This part holds a hub motor's fixed axle in a robot's suspension arm and must let the motor come out downward.

The axle is 16 mm thick with two level flats, 14 mm apart. It lies in a slot of the aluminium arm, open below, with the upper flat against the slot's roof. The arm is 32 mm wide along the axle. Its underside is 0.5 mm higher than the axle's lower flat and has M6 threads 15 mm ahead of and behind the axle's centre. The motor's shoulder touches the arm's outer face, so stay within the arm's width.

The motor's peak torque is 21 N m, in both directions, and the flats must not work loose. Mop water reaches this place. We need 2,000 a year.

The flats are 7.75 mm wide. To keep them closed over their whole width under 21 N m, the clamp must press with 21/0.00258 = 8.1 kN. Two M6 screws tightened to 6 kN each give 12 kN.

That force bends the clamp between its screws with about 78 N m. A steel plate 28 mm wide and 10 mm thick then sees 168 MPa, below the 235 of S235. At 6 mm it would see 467 MPa and yield.

So it is a plain block of 28 × 48 × 10 mm, laser cut, with two drilled 6.6 mm holes 30 mm apart. The width leaves 2 mm to each face of the arm. It bears only on the axle, since the 0.5 mm gap to the arm stays open and all the screw force reaches the flats.

Tumbling breaks the edges, and zinc plating protects it from mop water.

The model, in CadQuery:

```python
"""Axle clamp. Squeezes the axle's flats into the arm; with it off, the motor comes out downward."""

import cadquery as cq

SIDES = (1, -1)
CLEARANCE = {3: 3.4, 4: 4.5, 5: 5.5, 6: 6.6, 8: 9}  # ISO 273, medium
CLAMP_SIZE = (28, 48, 10)
CLAMP_Y = 15

CLAMP_SCREWS = [(0, s * CLAMP_Y) for s in SIDES]

result = (
    cq.Workplane("XY")
    .box(*CLAMP_SIZE, centered=(True, True, False))
    .edges("|Z")
    .fillet(4)
    .faces(">Z")
    .workplane(origin=(0, 0, CLAMP_SIZE[2]))
    .pushPoints(CLAMP_SCREWS)
    .hole(CLEARANCE[6])
)
```
